Two identical jaws, facing each other, make the gripper of an underwater arm: 40 a year. They must take ropes and handles up to 60 mm thick and close to within 1 mm at the tips.

Measure from the hand's axis. Each jaw turns on a 5 mm pin, 17 mm off the axis, in a slot 8.4 mm wide. A rod slides along the axis with a 4 mm pin for each jaw, 4.5 mm off the axis on the jaw's own side. Level with the pivots at mid-position, these pins move 2.7 mm back to shut and 3.5 mm forward to open, which swings a jaw 12° in and 15.5° out. The jaw must let the pin's distance change as it swings.

The rod pulls with up to 1,000 N, half for each jaw. A snag can pull one tip sideways with 110 N. Sea water, grit and hard knocks.

The closing angle sets the length. To bring a tip 17 mm inward in 12° it must lie about 17 / sin 12° = 82 mm from the pivot, so the gripping edge runs from 80 to 90 mm, slanted to lie nearly parallel to its partner when shut, 0.5 to 0.7 mm away. Opened 15.5°, the same tips pass 76 mm.

Between pivot and tip the claw bows outward. Shut, the pair encloses a space about 51 mm wide, so a rope is hooked and not just pinched.

A short tail reaches back towards the rod. Its slot is open at the end, so the pin can slide as its distance grows from 12.5 to 13 mm. Each prong is 3.45 mm deep, and 500 N bends it to about 95 MPa.

The jaw is 8 mm 316 plate, milled, reamed for the pivot and tumbled to take off sharp edges. A 110 N sideways pull gives roughly 65 MPa near the root.

The model, in build123d:

```python
"""Jaw. A claw about its pivot; the slotted tail points to -x, the tip to +y."""

from build123d import *

jaw_t = 8
jaw_pivot_x = 17
jaw_pin_x = 4.5
jaw_length = 90

lever = jaw_pivot_x - jaw_pin_x
with BuildPart() as part:
    with BuildSketch() as face:
        with BuildLine():
            Polyline((-3, 5.5), (-lever - 3, 5.5), (-lever - 3, -5.5), (4, -5.5))
            ThreePointArc((4, -5.5), (30, 45), (4, jaw_length))
            Polyline((4, jaw_length), (2, jaw_length), (0, jaw_length - 10))
            ThreePointArc((0, jaw_length - 10), (17, 44), (-3, 5.5))
        make_face()
        fillet(face.vertices().sort_by_distance((-3, 5.5))[0], 10)
        Circle(2.55, mode=Mode.SUBTRACT)
        SlotCenterPoint((-2 * lever, 0), (0.5 - lever, 0), 4.1, mode=Mode.SUBTRACT)
    extrude(amount=jaw_t / 2, both=True)

result = part.part
```
